The tilting cabin of a two-seat aircraft hangs between the arms of a fork. This part joins one arm to the motor-driven pitch axle. Datum: the pitch axis where it crosses the part's face toward the cabin.

- Axle end: a 44 mm square with its corners turned to 54 mm, reaching 50 mm outward. It has an M10 thread in its upper flat, 28 mm from the face, and must be held without play.
- Arm: a box tube, 63.5 × 120.65 mm outside and 51.5 × 104.65 mm inside with 22 mm inner corners. Its end is centred 100 mm aft and 31.7 mm outward, and it runs aft, turned 11.5° toward the cabin, straight for 90 mm before it bends. Its temper must not be lost.
- M10 countersunk screws come through the tube's top and bottom, 45 mm from its end.
- Loads: 1,920 N m about the axis from the brake, and 9.4 kN vertical in a hard landing.
- Another frame passes outward of the face, 73 mm from it at the nearest.
- 25 a year.

Heat would soften the tube, so the joint is glued. The block carries a spigot 88 mm long, 0.3 mm smaller than the tube's inside all round, which leaves room for paste glue. Two threaded holes take the screws that hold it while it sets.

Body and spigot are one piece, sawn from 76.2 mm 6061-T6 bar and milled: the slanting spigot stands 10.4 mm out of the face toward the cabin, which makes 74 mm over all. The body itself is 63.5 mm thick. It fits the 73 mm gap and leaves 13.5 mm behind the 50 mm deep square socket. The socket is 44.05 mm wide. With pressure rising toward the corners of all four flats, 1,920 N m gives about 120 MPa at the edge, which this alloy bears.

The nose is rounded to 48 mm radius round the socket and widens to the tube's full height. The cross screw's seat lies 34 mm above the axis, so its head stays inside the nose. The spigot is hollow, with 7 mm sides and 14 mm top and bottom, and the hollow runs 32 mm into the body to save mass.

The model, in CadQuery:

```python
"""Drive fork end. The origin is the brief's datum; +x points forward, +y up and +z toward the cabin."""

import math
import cadquery as cq

CLEAR = {3: 3.4, 4: 4.5, 5: 5.5, 6: 6.6, 8: 9.0, 10: 11.0, 12: 13.5}  # ISO 273 medium
FORK_BOX = (63.5, 120.65, 6, 8, 22, 6)
STRAIGHT, SPIGOT_L, SPIGOT_LEAD, SPIGOT_WALLS, SPIGOT_CORNER = 90, 88, 1.5, (7, 14), 12  # every tube ends straight; the spigots are hollow
SPIGOT_BOND = 0.3  # the glue line round a spigot takes up what the extruded tube strays
SPIGOT_SCREW, SPIGOT_SCREW_AT, HOLLOW_DEEP = 10, 45, 32  # how far a fitting's hollows reach into its body
FORK_W, FORK_H, FORK_IN, FORK_TANGENT = *FORK_BOX[:2], 912, 11.5
FORK_R = FORK_IN + FORK_W / 2
BLOCK_IN = 911
BLOCK_T = 63.5
YOKE_REACH = 93
NOSE_R = 48
NOSE_FROM = -60
SQUARE, SQUARE_DEEP, SQUARE_R, CROSS_SCREW_Z, CROSS_SCREW_SEAT, CROSS_SINK_D = 44, 50, 6.5, 28, 34, 17  # the pitch stub's seat, and the screw from above that holds it there


def polar(r, angle):
    return r * math.cos(math.radians(angle)), r * math.sin(math.radians(angle))


def rounded(wide, high, corner):
    return cq.Sketch().rect(wide, high).vertices().fillet(corner)


def room_sketch(box, play=0):
    """The hollow of a tube; with play, the spigot that fits it."""
    wide, high, web, flange, corner, _ = box
    return rounded(wide - 2 * (web + play), high - 2 * (flange + play), corner - play)


def hollow_sketch(box):
    wide, high, web, flange = box[:4]
    return rounded(wide - 2 * (web + SPIGOT_BOND + SPIGOT_WALLS[0]), high - 2 * (flange + SPIGOT_BOND + SPIGOT_WALLS[1]), SPIGOT_CORNER)


def spigot(box):
    screws = cq.Workplane("XZ", origin=(0, 0, SPIGOT_SCREW_AT)).circle(SPIGOT_SCREW / 2).extrude(box[1] / 2, both=True)
    return (
        cq.Workplane("XY")
        .placeSketch(room_sketch(box, SPIGOT_BOND))
        .extrude(SPIGOT_L)
        .faces(">Z")
        .edges()
        .chamfer(SPIGOT_LEAD)
        .cut(screws)
    )


def take_tube(body, place, box, deeper=0):
    """Cuts the block at a tube's end, and puts the hollow spigot for that tube there."""
    tube_end = cq.Workplane(cq.Plane(place))
    room = tube_end.rect(2 * box[1], 2 * box[1]).extrude(box[1])
    hollow = tube_end.workplane(offset=-deeper).placeSketch(hollow_sketch(box)).extrude(SPIGOT_L + deeper)
    return body.cut(room).union(cq.Workplane(obj=spigot(box).val().moved(place))).cut(hollow)


BLOCK_END = cq.Location((0, 0, BLOCK_IN), (0, 1, 0), FORK_TANGENT) * cq.Location((STRAIGHT, 0, -FORK_R), (0, 1, 0), -90)
BLOCK_REACH = YOKE_REACH + BLOCK_T / 4  # past the tubes' slanting ends
NOSE_ANGLE = math.degrees(math.atan2(FORK_H / 2, NOSE_FROM) - math.acos(NOSE_R / math.hypot(NOSE_FROM, FORK_H / 2)))  # where its flanks meet the round

end = (
    cq.Workplane("XY")
    .moveTo(*polar(NOSE_R, -NOSE_ANGLE))
    .threePointArc((NOSE_R, 0), polar(NOSE_R, NOSE_ANGLE))
    .lineTo(NOSE_FROM, FORK_H / 2)
    .lineTo(-BLOCK_REACH, FORK_H / 2)
    .lineTo(-BLOCK_REACH, -FORK_H / 2)
    .lineTo(NOSE_FROM, -FORK_H / 2)
    .close()
    .extrude(-BLOCK_T)
)
end = take_tube(end, BLOCK_END, FORK_BOX, HOLLOW_DEEP)

seat = cq.Workplane("XY").placeSketch(rounded(SQUARE + 0.05, SQUARE + 0.05, SQUARE_R)).extrude(-SQUARE_DEEP)
cross_screw = cq.Workplane("XZ", origin=(0, CROSS_SCREW_SEAT, -CROSS_SCREW_Z))
end = (
    end.cut(seat)
    .cut(cross_screw.circle(CLEAR[10] / 2).extrude(CROSS_SCREW_SEAT))
    .cut(cross_screw.circle(CROSS_SINK_D / 2).extrude(-FORK_H))
)

result = end
```
